The elevator steers a drone in pitch, swinging 20° up and down behind a fixed tailplane that is 10.2 mm thick at the hinge line. The hinge is a fabric strip, 14 mm wide, glued along the upper surface; measured from that line, the fixed edge ends 0.5 mm ahead, and the trailing edge lies 40.5 mm behind in the middle and 31.8 mm behind at 290 mm to each side, in an opening 583 mm wide. A 2.5 mm metal horn is glued in from below, 10 to 20 mm behind the hinge and 22.5 mm right of the middle, and a rod can load it with 55 N at 21 mm below the hinge. It flies in rain and must be light, as it sits far aft. Annual quantity: 150.

A solid piece of light wood is stiff enough for a surface this slim and needs no mould, so I rout it from a cedar board. It weighs about 40 g. Bare cedar would soak up rain, grow heavier and warp, so it is painted, which adds about 4 g; only the hinge strip's seat and the horn's slot stay bare, and the glue seals those.

The upper face is flat. It lies on the bed while the underside is cut, and later gives the hinge strip a straight seat. The nose starts 0.5 mm behind the hinge line, only 0.8 mm thick, and slopes back at 30° to full depth. The lower corner therefore clears the fixed edge through the whole 20° of down travel, with about 6° spare: the upper face itself falls 7° toward the trailing edge, so the slope stands only 23° from upright, and the fixed edge, 0.5 mm ahead of the hinge, adds 3°. From there the wood tapers to a 1.3 mm trailing edge that survives handling.

The horn's slot is 2.6 mm wide and 16 mm long, and stops 1.4 mm under the upper face, which stays unbroken. The surface is 580 mm long, leaving 1.5 mm at each end.

The part in CadQuery (millimetres):

```python
"""Elevator."""

import math
import cadquery as cq

HINGE_AT = 0.73  # of the chord
EDGE = 0.6  # half the trailing edge
HINGE_GAP = 0.5
FLAP_BEVEL = 30
FLAP_EDGE = 1.3
SERVO_ARM = 16
SERVO_IN = 17
LINK_Y = -4.5
LINK_T = 2.5
HORN_TANG, HORN_HIGH = (10, 20), SERVO_ARM + 0.5
TAIL_FOIL = (0.15, 0.14, 0.13)
STAB_HALF = 350
STAB_CHORD = 150
ELEVATOR_HALF = 290
STAB_BLOCK = 20


def rounded_chord(chord, y, length, powers):
    return chord * (1 - (abs(y) / (length + 1)) ** powers[0]) ** powers[1]


def tail_x(y):
    """Trailing edge, aft of the hinge."""
    return (1 - HINGE_AT) * rounded_chord(STAB_CHORD, y, STAB_HALF, (5, 0.5))


def foil_height(u):
    """Half the thickness at a fraction u of the chord."""
    a, b, c = TAIL_FOIL
    return STAB_CHORD * math.sqrt(u) * (1 - u) * (a * (1 - u) ** 2 + 2 * b * u * (1 - u) + c * u * u) + EDGE * u


def flap_place():
    """A control surface's frame: y along its hinge, x aft in its flat upper face."""
    high = foil_height(HINGE_AT)
    spots = [ELEVATOR_HALF * (k / 2 - 1) for k in range(5)]
    slope = sum((high - EDGE) / tail_x(y) for y in spots) / len(spots)
    return cq.Plane(origin=(0, 0, high), xDir=(1, 0, -slope), normal=(slope, 0, 1))


def flap_rows(place, count=16):
    """Sections of a control surface in its own frame: y, chord, and x, z of the foot of its bevel."""
    rows, lean = [], math.tan(math.radians(FLAP_BEVEL))
    for k in range(count + 1):
        y = -ELEVATOR_HALF + 2 * ELEVATOR_HALF * k / count
        tail = place.toLocalCoords(cq.Vector(tail_x(y), y, 0))
        foot = place.toLocalCoords(cq.Vector(0, y, -foil_height(HINGE_AT)))
        slope = (-FLAP_EDGE - foot.z) / (tail.x - foot.x)
        x = (HINGE_GAP - (foot.z - slope * foot.x + 0.8) * lean) / (1 + slope * lean)
        rows.append((y, tail.x, x, foot.z + slope * (x - foot.x)))
    return rows


def horn_slot(place):
    """x, y, length, width and floor of the slot for the horn, in the surface's frame."""
    middle = place.toLocalCoords(
        cq.Vector(sum(HORN_TANG) / 2, STAB_BLOCK / 2 + SERVO_IN + LINK_Y, HORN_HIGH - SERVO_ARM - 2)
    )
    return round(middle.x, 1), middle.y, HORN_TANG[1] - HORN_TANG[0] + 6, LINK_T + 0.1, -1.4


def flap():
    place = flap_place()
    x, y, length, wide, floor = horn_slot(place)
    sections = [
        cq.Wire.makePolygon(
            [
                cq.Vector(HINGE_GAP, v, 0),
                cq.Vector(chord, v, 0),
                cq.Vector(chord, v, -FLAP_EDGE),
                cq.Vector(foot, v, z),
                cq.Vector(HINGE_GAP, v, -0.8),
            ],
            close=True,
        )
        for v, chord, foot, z in flap_rows(place)
    ]
    slot = cq.Workplane("XY", origin=(x, y, floor)).slot2D(length, wide).extrude(-20)
    return cq.Workplane(obj=cq.Solid.makeLoft(sections)).cut(slot)


result = flap()
```
